Two doors close the front of an electrical cabinet. Design one door's panel; the other is the same piece turned upside down.

- Space for each: 798 mm from the end panel to the cabinet's middle, 840 mm high.
- The cabinet's sealing plane lies 3 mm behind the door's back when shut. Foam strips 15 mm wide are stuck to that back all round.
- Top and bottom lips, 30 mm high, lie in the sealing plane. Between them, gutters at both sides are 17 mm deep.
- Two weld-on hinges hold one side, 560 mm apart.
- Two bought latches hook behind the lips, with spindles 365 mm above and below the middle. Each has a 22 mm body and a 44 × 18 mm cam, goes in from the front, then slides 26 mm toward its lip. Two M5 screws, 70 mm apart, hold it.
- Hands touch every edge. 80 a year.

A flat sheet this size would bow away from its foam, so the door is a 2 mm DC01 panel with folded sides. It measures 795 × 832 mm, which leaves 4 mm above and below and 4 mm between the two doors.

The side flanges make the door 16 mm deep and dip into the gutters, 6 mm short of the floor. They are 764 mm long, to pass between lips 780 mm apart. Top and bottom stay flat, because a flange there would strike the lips.

Each latch opening is a 49 × 23 mm slot, so the 44 × 18 mm cam passes through before the latch slides home. Beside it are two 6.4 mm holes for M5 clinch nuts, so no loose nut is needed behind.

The panel is laser-cut and folded. Its long outer edges are brushed to a 0.3 mm break. That alone would leave the short edges sharp where hands meet them: the panel's 34 mm sides at the four corners, the ends of the flanges and the latch openings. These are broken to 0.3 mm by hand, and so are the 2 mm edges across the sheet at the four corners of the panel and the four of the flanges, which the model draws square. Only the 6.4 mm holes stay square, because the clinch nuts need their full edge to grip.

The model, in CadQuery:

```python
"""Service cover, lying on its front. The origin is the middle of its outside; x points away from the hinges, y along its height and z into the cabinet."""

import cadquery as cq

CLINCH = {4: (5.4, 7.9), 5: (6.4, 8.7)}  # self-clinching nuts: hole, body
EDGE_BREAK, NOTCH_L = 0.3, 40  # on sheet that a hand meets; a shorter edge is broken with the longer one that runs on into it
UP = (True, True, False)
CABINET_H = 840
CABINET_T = 2
CABINET_LIP = 30
SERVICE_W = 795
SERVICE_FLANGE = 16
LATCH_AT, LATCH_SLIDE, LATCH_SCREWS = (320, 365), 26, [(0, -22), (0, 48)]

# each is broken all round before they join, which breaks the flange ends and the panel's short sides too
channel_l = CABINET_H - 2 * (CABINET_LIP + 8)
inside = (
    cq.Workplane("XY", origin=(0, 0, CABINET_T))
    .box(SERVICE_W - 2 * CABINET_T, channel_l, SERVICE_FLANGE - CABINET_T, centered=UP)
    .edges("|Y and <Z")
    .fillet(CABINET_T)
)
channel = (
    cq.Workplane("XY")
    .box(SERVICE_W, channel_l, SERVICE_FLANGE, centered=UP)
    .edges("|Y and <Z")
    .fillet(2 * CABINET_T)
    .cut(inside)
    .faces("<Y or >Y or >Z")
    .edges()
    .filter(lambda line: line.Length() > NOTCH_L)
    .chamfer(EDGE_BREAK)
)
panel = (
    cq.Workplane("XY")
    .box(SERVICE_W - 4 * CABINET_T, CABINET_H - 4 * CABINET_T, CABINET_T, centered=UP)
    .edges("|X or |Y")
    .chamfer(EDGE_BREAK)
)
cover = channel.union(panel)

# the cam slides away from the lip that it takes
openings = (
    cq.Workplane("XY")
    .pushPoints([(LATCH_AT[0], side * (LATCH_AT[1] - LATCH_SLIDE / 2)) for side in (-1, 1)])
    .slot2D(LATCH_SLIDE + 23, 23, 90)
    .extrude(CABINET_T)
)
screws = (
    cq.Workplane("XY")
    .pushPoints([(LATCH_AT[0] + side * x, side * (LATCH_AT[1] - y)) for side in (-1, 1) for x, y in LATCH_SCREWS])
    .circle(CLINCH[5][0] / 2)
    .extrude(CABINET_T)
)
cover = cover.cut(openings).cut(screws)

# the latch openings; the clinch nuts need their small holes square
rims = [
    line
    for face in cover.faces("|Z").vals()
    for wire in face.innerWires()
    if wire.Length() > NOTCH_L
    for line in wire.Edges()
]
result = cover.newObject(rims).chamfer(EDGE_BREAK)
```
